Visitors look at this piece first: the doll-like face of a reception robot, white and smooth. Datum: nod axis, mm; heights up, distances ahead.

It hangs on a flat frame plate 62 ahead, 3 thick, with screw holes 44 apart at heights 98 and 128, reached from behind. The eyes are domed lenses 30 across with a rim of 33 × 2, centres 78 apart at height 56. Behind each stands a light board, 24 × 52, with holes 42 apart. The mouth is 28 wide at height −5.

The neck, 88 across, ends at height −22, and the head nods 10° each way plus a little overrun. Hair covers everything above height 136 and everything less than 30 ahead.

A visitor may push with 50 N at eye height. The head should stay light. We need 100 a year and have no money for moulds.

Eye wells, bosses and a nose point in different directions, and no simple mould releases them all. Printing in nylon powder needs neither mould nor supports. PA12 is tough enough for pushes, and the face is filled and painted for a smooth skin.

The wall is 2.5 mm, to keep the head light. Four 9 mm bosses grow back to the frame plate, with pilot holes for 3.5 mm screws. A push at eye height acts 42 mm below the lower pair, so the upper screws hold 50 × 42 / 30 = 70 N together.

Each eye opening is 30.3 mm, with a 33.5 mm recess behind it. The lens goes in from inside, and its rim cannot come out forwards. The well runs on to a depth of 16 mm and has ears for the board's screws. It is not yet dark behind: the board is 24 mm wide and the well 33.5 mm, so up to 4.75 mm stays open on each side, and light gets into the head and out at the open mouth. The light board must be widened to 38 mm, the well's outside width, before it is made.

Below the nod axis a cylinder of 116 mm is cut away. That leaves 14 mm round the neck, enough for the chin when the head nods.

CAD program (CadQuery, mm):

```python
"""Face."""

import math
import cadquery as cq

SIDES = (1, -1)  # the robot's left is +x
FRONT = -1
UP = (0, 0, 1)
PILOT = {2.9: 2.3, 3.5: 2.8}  # for thread-forming screws
PRINT_WALL = 2.5
DRAFT = 2
FACE = ((1276, 0, 6, -82, -72, 2, -77), (1280, 0, 19, -91, -58, 2, -74), (1289, 0, 34, -97, -40, 2, -66),
        (1306, 0, 55, -102, -10, 2.1, -53), (1340, 0, 73, -106, 20, 2.2, -36), (1386, 0, 79, -107, 40, 2.4, -22),
        (1430, 0, 80, -106, 40, 2.4, -15), (1484, 0, 69, -90, 35, 2.4, -10))
NOSE = ((1342, 0, 5, -103, -91, 2, -97), (1347, 0, 12, -111, -88, 2, -97), (1354, 0, 14, -116, -86, 2, -97),
        (1365, 0, 12, -112, -86, 2, -97), (1378, 0, 9, -107, -88, 2, -97), (1388, 0, 6, -102, -91, 2, -97))
EYE_SCREW_PITCH = 42
NOD_Z = 1330
FRAME_T = 3
WEB_Y = -62
WEB_SCREW_X = 22
FACE_SCREW_Z = (98, 128)
FACE_BACK, FACE_TOP, THROAT_D = -30, 1478, 116
EYE_X, EYE_Z, EYE_D, EYE_SEAT, EYE_DEPTH = 39, 1386, 30, 5, 16
MOUTH_Z, MOUTH_W, MOUTH_H, NOSE_BLEND = 1325, 28, 11, 5


def sin(angle):
    return math.sin(math.radians(angle))


def cos(angle):
    return math.cos(math.radians(angle))


def tan(angle):
    return math.tan(math.radians(angle))


def at(point, way):
    """A place whose z points along way, with its x level."""
    way = cq.Vector(way)
    return cq.Location(cq.Plane(point, cq.Vector(UP).cross(way), way))


def each(outer, inner):
    """Every inner place within every outer one."""
    return [a * b for a in outer for b in inner]


def lift(z):
    return cq.Location((0, 0, z))


FLIP = cq.Location((0, 0, 0), (1, 0, 0), 180)


def rod(d, low, high):
    return cq.Workplane("XY", origin=(0, 0, low)).circle(d / 2).extrude(high - low)


def slab(wide, long, low, high, y=0):
    return cq.Workplane("XY", origin=(0, y, low)).box(wide, long, high - low, centered=(True, True, False))


def cut_at(body, places, tool):
    """The body less the tool at each place."""
    for place in places:
        body = body.cut(cq.Workplane(obj=tool.val().moved(place)))
    return body


def drill(body, places, d, depth, above=0):
    """Holes that go down from each place."""
    return cut_at(body, places, rod(d, -depth, above))


def faired(rows, count):
    """Rows along a fair curve through the given ones, closer together where these are close."""
    chords = [[v - u for u, v in zip(a, b)] for a, b in zip(rows, rows[1:])]
    steps = [math.hypot(c[0], max(map(abs, c[1:5]))) ** 0.6 for c in chords]
    rates = [[v / h for v in c] for c, h in zip(chords, steps)]
    slopes = [rates[0], *([2 * p * q / (p + q) if p * q > 0 else 0 for p, q in zip(a, b)] for a, b in zip(rates, rates[1:])), rates[-1]]
    out = []
    for i in range(count):
        s, k = i * sum(steps) / (count - 1), 0
        while k < len(steps) - 1 and s > steps[k]:
            s, k = s - steps[k], k + 1
        t, h = s / steps[k], steps[k]
        out.append([(1 + 2 * t) * (1 - t) ** 2 * a + t * (1 - t) ** 2 * h * p + t * t * (3 - 2 * t) * b + t * t * (t - 1) * h * q
                    for a, b, p, q in zip(rows[k], rows[k + 1], slopes[k], slopes[k + 1])])
    return out


def spot(row, turn):
    """A point of a row's outline; full sections lean in from their widest line, for draft."""
    z, middle, half, front, rear, n, widest = row
    reach = (abs(cos(turn)) ** n + abs(sin(turn)) ** n) ** (-1 / n)
    y = reach * sin(turn) * (rear - widest if sin(turn) > 0 else widest - front)
    return cq.Vector(middle + reach * cos(turn) * (half - tan(DRAFT) * (n - 2) / 3 * abs(y)), widest + y, z)


def normal(below, row, above, turn):
    return (spot(row, turn + 0.5) - spot(row, turn - 0.5)).cross(spot(above, turn) - spot(below, turn)).normalized()


def skin(rows, inset=0):
    """A solid lofted through the rows, inset from their surface."""
    fine = faired(rows, 40 * len(rows) + 1)
    last = len(fine) - 1
    turns = [90 + 12 * k for k in range(30)]
    wires = []
    for i in range(0, len(fine), 10):
        near = fine[max(i - 1, 0)], fine[i], fine[min(i + 1, last)]
        points = [spot(fine[i], turn) - normal(*near, turn) * inset for turn in turns]
        if i in (0, last):  # flat ends
            middle = sum(q.z for q in points) / len(points)
            points = [cq.Vector(p.x, p.y, middle) for p in points]
        curve = cq.Edge.makeSpline(points, periodic=True, parameters=list(range(31)))
        wires.append(cq.Wire.assembleEdges([curve]))
    return cq.Solid.makeLoft(wires)


def on_skin(rows, x, z, half):
    """The place on the front or rear surface at x and z, with its z pointing out."""
    fine = faired(rows, 40 * len(rows) + 1)
    k = next(i for i, row in enumerate(fine) if row[0] > z)
    below, above = fine[k - 1], fine[k]
    row = [a + (b - a) * (z - below[0]) / (above[0] - below[0]) for a, b in zip(below, above)]
    turn, step = 90, 45
    for _ in range(24):
        turn, step = turn + math.copysign(step, spot(row, half * turn).x - x), step / 2
    return at(spot(row, half * turn), normal(below, row, above, half * turn))


EYES = [on_skin(FACE, s * EYE_X, EYE_Z, FRONT) for s in SIDES]


def web_screws(heights):
    return [at((s * WEB_SCREW_X, WEB_Y + FRAME_T, z), (0, 1, 0)) for z in heights for s in SIDES]


home = lift(-NOD_Z)
eyes, mouth = each([home], EYES), home * on_skin(FACE, 0, MOUTH_Z, FRONT)

room = cq.Workplane(obj=skin(FACE, PRINT_WALL).moved(home))
room = cut_at(room, each(web_screws(FACE_SCREW_Z), [lift(-FRAME_T)]), rod(9, -60, 0))
# light wells, with ears for the eye boards
room = cut_at(room, eyes, rod(EYE_D + 8, -EYE_DEPTH, 5))
room = cut_at(room, eyes, slab(8, EYE_SCREW_PITCH + 8, -EYE_DEPTH, 5))

face = (
    cq.Workplane(obj=skin(FACE).moved(home))
    .union(cq.Workplane(obj=skin(NOSE).moved(home)))
    .edges(cq.selectors.BoxSelector((-20, -120, 5), (20, -90, 65)))  # around the nose
    .fillet(NOSE_BLEND)
)
lips = (
    cq.Workplane(cq.Plane(mouth * lift(-5)))
    .moveTo(-(MOUTH_W / 2 + 6), 0)
    .ellipseArc(MOUTH_W / 2 + 6, MOUTH_H / 2 + 3, 180, 360)
    .close()
    .revolve(360, (0, 0, 0), (1, 0, 0))
)
face = (
    face.union(lips)
    .cut(room)
    .intersect(slab(300, 200, -100, FACE_TOP - NOD_Z, y=FACE_BACK - 100))
    .cut(rod(THROAT_D, -100, 0))
)
smile = (
    cq.Workplane(cq.Plane(mouth * lift(-8)))
    .moveTo(-MOUTH_W / 2, 3)
    .threePointArc((0, 2), (MOUTH_W / 2, 3))
    .threePointArc((0, -4), (-MOUTH_W / 2, 3))
    .close()
    .extrude(16)
    .edges("%LINE")
    .fillet(0.6)
)
face = face.cut(smile)
face = drill(face, eyes, EYE_D + 0.3, EYE_DEPTH, 5)
face = drill(face, each(eyes, [lift(-EYE_SEAT)]), EYE_D + 3.5, EYE_DEPTH)
ears = [cq.Location((0, s * EYE_SCREW_PITCH / 2, -EYE_DEPTH)) * FLIP for s in SIDES]
face = drill(face, each(eyes, ears), PILOT[2.9], 9)
face = drill(face, web_screws(FACE_SCREW_Z), PILOT[3.5], 15)

result = face
```
